- A hollow stub on which one side of a robotic finger joint turns, while the finger's power and data cable passes through it.
- Measured outward from the joint's middle along its axis: a bronze bush, bore 8.0 before it is pressed into its aluminium housing with 0.04 of interference, from 5.65 to 6.85; then an aluminium cheek with an 8.0 bore from 7.0 to 10.0, which carries the stub.
- A cable spool, 6.4 across, stands inside from 10.0 to 5.6. A cable coil turns just inside 5.65; the stub must not reach it.
- The cable leaves sideways, toward -x, into a tunnel in the cheek: 7.4 wide, from 7.6 to 10.0.
- 190 N radially for 3 s, a fifth of that in normal use; 180 degrees of swing at up to 450 degrees a second.
- Yearly need: 2,000, for indoor use.

The stub has to be thin, because a 6.4 mm spool goes inside and an 8 mm bush outside. I bore it 6.6, which leaves a running wall of 0.67 mm. Aluminium that thin would wear in the bush, so it is turned from stainless 303, which cuts cleanly and needs no plating.

The outer 3 mm are 8.04 across and pressed into the cheek with 0.04 of interference. The running end is 7.93, for 0.07 of play in the loose bush, and stops at 5.7, just short of the coil. Pressing the bush into its housing closes its bore by about 0.03, so about 0.04 of play is left. Chamfers of 0.2 inside and outside that end keep the cable off a sharp edge and lead the stub into the bush.

For the tunnel, one side is milled away beyond x -1.8, from 7.6 outward. The ring stays whole from there to the running end, so the bush always sees a full circle. The rest of the pressed length is a C held in the cheek's bore. Milling alone would leave the C with sharp inner edges of 57 degrees, and the cable leaves right past them. So all inner edges of this opening have a radius of 0.2. The cutter's own corners leave 0.3 where the C meets the ring, which lets that radius run round the opening without a break.

CAD program (CadQuery, mm):

```python
"""Idler pivot. z is the joint's axis, with 0 at the joint's middle; outward is -z, so 7.0 outward is z -7."""

import cadquery as cq

WIRE_Z, PLUG_WAY = -8.8, (7.4, 2.4)  # middle of the cable's tunnel in the cheek, and the tunnel's width and height
LID_FLOOR = -5.65
PRESS = 0.04  # interference of the pivot in the cheek's bore
LEAD_IN = 0.2
SEAT_LEAD_IN = 0.3
CHEEK_Z = 7
PIVOT_D, PIVOT_BORE, PIVOT_PLAY, PIVOT_FLOOR, PIVOT_END = 8, 6.6, 0.07, -10, LID_FLOOR - 0.05
PIVOT_NOTCH = (-1.8, WIRE_Z + PLUG_WAY[1] / 2)  # it is open toward the cheek's tunnel beyond this x and below this height
NOTCH_CORNER, NOTCH_ROUND = 0.3, 0.2  # radius that the cutter leaves in the notch's corners, and radius of the inner edges that the cable passes

beyond, below = PIVOT_NOTCH
notch = (
    cq.Workplane("XY", origin=(-PIVOT_D, 0, PIVOT_FLOOR))
    .box(PIVOT_D + beyond, 2 * PIVOT_D, below - PIVOT_FLOOR, centered=(False, True, False))
    .edges(">X and >Z")
    .fillet(NOTCH_CORNER)
)

pivot = (
    cq.Workplane("XY", origin=(0, 0, PIVOT_FLOOR))
    .circle((PIVOT_D + PRESS) / 2)
    .extrude(-CHEEK_Z - PIVOT_FLOOR)
    .faces("<Z")
    .edges()
    .chamfer(SEAT_LEAD_IN)
    .faces(">Z")
    .workplane()
    .circle((PIVOT_D - PIVOT_PLAY) / 2)
    .extrude(PIVOT_END + CHEEK_Z)
    .faces(">Z")
    .workplane()
    .circle(PIVOT_BORE / 2)
    .cutThruAll()
    .faces(">Z")
    .edges()
    .chamfer(LEAD_IN)
    .cut(notch)
)

bore = pivot.faces("%CYLINDER").sort(lambda f: f.Area())[-1]
result = (
    bore.edges()
    .filter(lambda e: e.Center().x < 0 and e.Center().z < -CHEEK_Z)
    .fillet(NOTCH_ROUND)  # where the notch meets the bore
)
```
